- The user screws a garden hose into this part, by hand, at the front of a pressure washer.
- It turns on a brass neck, 17 mm in diameter and 4.5 mm long, between a fixed hexagon and a flange 23 mm across and 2.5 mm thick.
- A rubber washer, 25 mm across and 2.8 mm thick, lies on the flange's outer face and must stay in the part when the hose is off.
- Hose thread: 3/4-11.5 NH male. The washer's seat should lie 13.5 mm inside the mouth.
- Walls stand 50 mm from the axis on both sides.
- Water at 0.8 MPa pushes hose and part outward with up to 390 N.
- Wet hands, sun, dropped hoses. 60,000 a year.

Hand grip, a coarse thread and steady tension call for a stiff plastic, so I choose PA6-GF30, moulded and then tapped.

The lip behind the flange is 3.8 mm thick with a 17.3 mm hole. It turns on the 17 mm neck with 0.7 mm of end play. It bears on the flange between 17.3 and 23 mm, 180 mm², so 390 N makes only 2.2 MPa.

The washer sits in a 24.5 mm recess, half a millimetre under its own size, and stays there when the hose comes off. The thread starts beyond it and runs 10.5 mm to the mouth, nearly five turns. The mouth lies 13.5 mm from the washer's seat, as the hose needs.

Outside, the body is 33 mm across, which leaves 2.8 mm of wall over the thread. Sixteen round ribs bring it to 36.6 mm for wet fingers. They run along the axis, so they leave the mould with the body.

CAD program (CadQuery, mm):

```python
"""Coupling nut."""

import cadquery as cq

DRAFT = 0.6
INLET_NIPPLE = [(13, 0), (14.04, 1), (14.04, 10), (17, 10), (17, 14.5), (23, 14.5), (23, 17)]

GARDEN_THREAD, NUT_MOUTH = (26.99, 2.209), INLET_NIPPLE[-1][1] + 13.5  # 3/4-11.5 NH; ASME B1.20.7 puts the washer's seat 13.5 deep
thread = GARDEN_THREAD[0]

body = (
    cq.Workplane("XY", origin=(0, 0, 10.4))
    .circle(33 / 2)
    .extrude(NUT_MOUTH - 10.4, taper=DRAFT)
)
ribs = (
    cq.Workplane("XY", origin=(0, 0, 10.4))
    .polarArray(16.3, 0, 360, 16)
    .circle(4 / 2)
    .extrude(NUT_MOUTH - 10.4, taper=DRAFT)
)

# Half section of the bore, as (diameter, z)
bore_outline = [(0, 10), (17.3, 10), (17.3, 14.2), (24.5, 14.2), (24.65, 20), (thread, 20), (max(thread, 24.9), NUT_MOUTH), (0, NUT_MOUTH)]
bore = (
    cq.Workplane("XZ")
    .polyline([(d / 2, z) for d, z in bore_outline])
    .close()
    .revolve(360, (0, 0), (0, 1))
)

result = body.union(ribs).cut(bore)
```
